A coolant pump has three small impellers, each with six blades between a lower cover and an upper disc. We make 10,000 pumps a year, so 180,000 blades.

- The two sheets lie 5 mm apart. The cover is 0.6 mm thick and flat from 20 mm to 32 mm from the axis; the disc is 1 mm thick and 64 mm across.
- The blade must join the two and hold the cover, which has no other support. Both sheets can have openings wherever the blade needs them, and the joints can be reached only from outside.
- Speed 3,420 rpm, anticlockwise from above; rim speed 11.5 m/s.
- Flow 40 to 80 L/min. One 370 W motor drives all three impellers, so the power must not run away at the large flow.
- Torque for all blades together: 1.03 Nm.
- Liquid: water-based coolant with fine grit, up to 80 °C.

At 180,000 a year the blade should be one small stamping: a strip of 1 mm stainless 304, 5 mm high, bent to a single arc.

The arc has a radius of 33.3 mm and leans backward, at 25° to the tangent inside and 30° outside. At 80 L/min the liquid leaves at 1.33 m/s outward, so its whirl is 11.5 - 1.33 / tan 30° = 9.2 m/s. A radial blade would give it the full 11.5 m/s and load the motor more. Short straight ends of 1.2 mm bring the blade from just outside the 20 mm radius to the rim.

Two tongues, 3 mm long, stand on each edge. They are 0.6 mm high below and 1 mm above, so they end flush with the outer faces, where the laser can weld them. Without them the joint would lie inside the 5 mm gap, out of reach.

The load is small: 1.03 / 18 / 0.026 = 2.2 N on each blade.

The model, in OpenSCAD:

```openscad
// Impeller blade. The origin is the centre of its arc, level with the cover's upper face; the pump's axis stands at x = 6.4, y = 15.5.

$fn = 360;

SHROUD_T = 0.6;
BLADE_H = 5;
DISC_T = 1;
BLADE_T = 1;
BLADE_END = 1.2;
BLADE_ARC = [21, 31, 25, 30];
TONGUE_L = 3;
TONGUES_AT = [0.25, 0.7];

// The one arc that crosses both radii at these angles: its radius, its centre's distance from the axis, and the angle about that centre at which it crosses radius r.
function arc_radius(r1, r2, angle1, angle2) =
    (r2^2 - r1^2) / (2 * (r2 * cos(angle2) - r1 * cos(angle1)));
function arc_centre(r1, radius, angle1) =
    sqrt(r1^2 + radius^2 - 2 * r1 * radius * cos(angle1));
function arc_angle(r, radius, centre) =
    acos((r^2 - centre^2 - radius^2) / (2 * centre * radius));

height = BLADE_H;
below = SHROUD_T;
above = DISC_T;

radius = arc_radius(BLADE_ARC[0], BLADE_ARC[1], BLADE_ARC[2], BLADE_ARC[3]);
centre = arc_centre(BLADE_ARC[0], radius, BLADE_ARC[2]);
sweep = arc_angle(BLADE_ARC[0], radius, centre) - arc_angle(BLADE_ARC[1], radius, centre);
span = TONGUE_L / radius * 180 / PI;

// A point at radius r and angle a, moved along the tangent.
function on_arc(r, a, along = 0) =
    [r * cos(a) - along * sin(a), r * sin(a) + along * cos(a)];

// The curved strip seen from above, with a straight piece at each end.
module strip() {
    steps = ceil($fn * sweep / 360);
    inner = radius - BLADE_T / 2;
    outer = radius + BLADE_T / 2;
    polygon(concat(
        [on_arc(outer, 0, -BLADE_END)],
        [for (i = [0:steps]) on_arc(outer, sweep * i / steps)],
        [on_arc(outer, sweep, BLADE_END), on_arc(inner, sweep, BLADE_END)],
        [for (i = [steps:-1:0]) on_arc(inner, sweep * i / steps)],
        [on_arc(inner, 0, -BLADE_END)]
    ));
}

// A sector that spans one tongue, taller than the blade.
module tongue_sector(at) {
    start = at * sweep - span / 2;
    translate([0, 0, -below - 1])
        linear_extrude(below + height + above + 2)
            polygon([[0, 0], on_arc(2 * radius, start), on_arc(2 * radius, start + span)]);
}

intersection() {
    translate([0, 0, -below])
        linear_extrude(below + height + above)
            strip();
    union() {
        // between shroud and disc
        translate([0, -BLADE_END - 1, 0])
            cube([2 * radius, 2 * radius, height]);
        // tongues through both
        for (at = TONGUES_AT)
            tongue_sector(at);
    }
}
```
